The top cover of a cabinet, 1.5 mm steel sheet weighing 2.3 kg, has to lie flush in its welded steel frame, and rests on one of these parts along its left and right sides. The part joins the inner face of a side rail, which is 340 mm long between the cross rails; counted from that face, from the rail's middle and from the frame's top, two M3 screws 6 mm long come down through the cover 15 mm in, at ±155 mm, and the cover's front and rear edges are folded down, with their inner faces at ±167.5 mm and an inner bend radius of 1.5 mm. Up to three earth tabs with 8 mm feet are welded underneath, 10 mm in, at 0 and ±110 mm; the cover comes off for service, and 200 parts a year are needed, of one kind for both sides.

Flat bar of 20 × 4 mm in mild steel S235, sawn to length, does this job with two tapped holes, and it welds to both the rail and the earth tabs.

The thickness serves the screws. An M3 thread has eight turns in 4 mm, against three in 1.5 mm sheet, and it is undone at every service. The cover's weight hardly counts: each ledge carries half of it, 11 N.

At 20 mm wide, the bar leaves 5 mm of metal between the screws' centres and its free edge. It is 328 mm long, so its ends lie at ±164 mm. The cover's bends begin at ±166, so the sheet lies flat on the bar and doesn't ride up on its ends.

The holes are the same distance from both ends, so a ledge turned end for end fits the other side. It is welded 1.5 mm below the frame's top, which brings the cover flush.

The part in OpenSCAD (millimetres):

```openscad
// Top ledge. The origin is the middle of its upper face, 10 mm in from the rail's face and 1.5 mm below the frame's top; +x points to the rail.

$fn = 96;

BOTH = [-1, 1];
M3 = 3;
WIDTH = 600;
TUBE = 30;
OPEN_W = WIDTH - 2 * TUBE;
LEDGE_W = 20;
LEDGE_T = 4;
TOP_LEDGE_L = 328;
LEDGE_X = (OPEN_W - LEDGE_W) / 2;
TOP_SCREW_X = 255;
TOP_SCREW_Y = 155;
eps = 0.01;

module discs(d, places) {
    for (p = places)
        translate(p) circle(d = d);
}

module flat_bar(length, hole, places) {
    translate([0, 0, -LEDGE_T])
        difference() {
            linear_extrude(LEDGE_T)
                square([LEDGE_W, length], center = true);
            translate([0, 0, -eps])
                linear_extrude(LEDGE_T + 2 * eps)
                    discs(hole, places);
        }
}

module top_ledge() {
    flat_bar(TOP_LEDGE_L, M3, [for (s = BOTH) [TOP_SCREW_X - LEDGE_X, TOP_SCREW_Y * s]]);
}

top_ledge();
```
